Five a year of a hub that joins a motor's laminated iron core to its output shaft, inside a closed ball. Datum: ball centre, z along the shaft.

- Core: 34 mm bore from z = −12 to 9. A 3 mm pin stands 2 mm out of its top face, 21.5 mm from the axis.
- Shaft: a smooth 12.95 mm shank that comes in from above and ends at z = −20. It is fitted last and must then be locked.
- The only access for locking is a 3.4 mm hole through the ball's wall at z = −14, 90° round from the pin.
- Torque: 0.6 N·m at peak, both ways.
- Room: 62 mm in diameter above the core, up to z = 20. Below it, a hollow of 31.5 mm radius about the centre, with a flat floor at z = −27.
- It mustn't carry flux away from the core.

Torque must pass from core to shaft, with the lock reached through one small hole below the core. So the hub runs right through the core and out underneath.

It is turned from stainless 303, which leaves the flux in the core. The body is 33.95 mm in diameter, which leaves 0.05 mm in the bore for epoxy. A flange of 50 × 2 mm rests on the core's top and sets the height.

The pin passes through a 3.1 mm hole in the flange. At 21.5 mm radius, 0.6 N·m is 28 N, under 5 MPa on the flange, so the glue needn't carry the torque.

From z = −9 down, the hub narrows to 28 mm and ends at z = −20, level with the shank. There, at z = −14, an M3 hole is tapped through one side. The 7.5 mm wall gives the set screw enough thread, and the key comes straight in. The 13 mm bore guides the shank over 31 mm.

The model, in build123d:

```python
"""Connecting frame. The hub in the core's bore: a dowel through its flange takes the core's torque, and a set screw locks the shaft."""

from build123d import *

LEAD_IN = 0.5
DOWEL_LOOSE = 0.1
CORE_H = 18
CORE_BORE = 34
FRAME_PLAY, FRAME_FLANGE_D, FRAME_FLANGE_T, FRAME_HUB_D = 0.05, 50, 2, 28
FRAME_DOWEL = (21.5, 0)
FRAME_DOWEL_D = 3
SET_SCREW = 3
SET_SCREW_Z = -14
SET_SCREW_TURN = 90
SHANK_D = 13
SHANK_Z = -20
UP = (Align.CENTER, Align.CENTER, Align.MIN)
DOWN = (Align.CENTER, Align.CENTER, Align.MAX)
CORE_Z = CORE_H / 2


def radial(turn, latitude):
    """A frame at the ball's centre: z points outward, x east and y north."""
    return Rot(0, 0, turn + 90) * Rot(90 - latitude, 0, 0)


with BuildPart() as frame:
    with Locations((0, 0, CORE_Z)):
        Cylinder(FRAME_FLANGE_D / 2, FRAME_FLANGE_T, align=UP)
        Cylinder((CORE_BORE - FRAME_PLAY) / 2, CORE_H, align=DOWN)
        Cylinder(FRAME_HUB_D / 2, CORE_Z - SHANK_Z, align=DOWN)
    Hole(SHANK_D / 2)
    rims = frame.edges().filter_by(GeomType.CIRCLE).group_by(Axis.Z)
    chamfer([*rims[0], rims[1].sort_by(SortBy.RADIUS)[-1], *rims[-1]], LEAD_IN)
    with Locations((*FRAME_DOWEL, CORE_Z)):
        Cylinder((FRAME_DOWEL_D + DOWEL_LOOSE) / 2, FRAME_FLANGE_T, align=UP, mode=Mode.SUBTRACT)
    with Locations(Pos(0, 0, SET_SCREW_Z) * radial(SET_SCREW_TURN, 0)):
        Cylinder(SET_SCREW / 2, FRAME_HUB_D, align=UP, mode=Mode.SUBTRACT)

result = frame.part
```
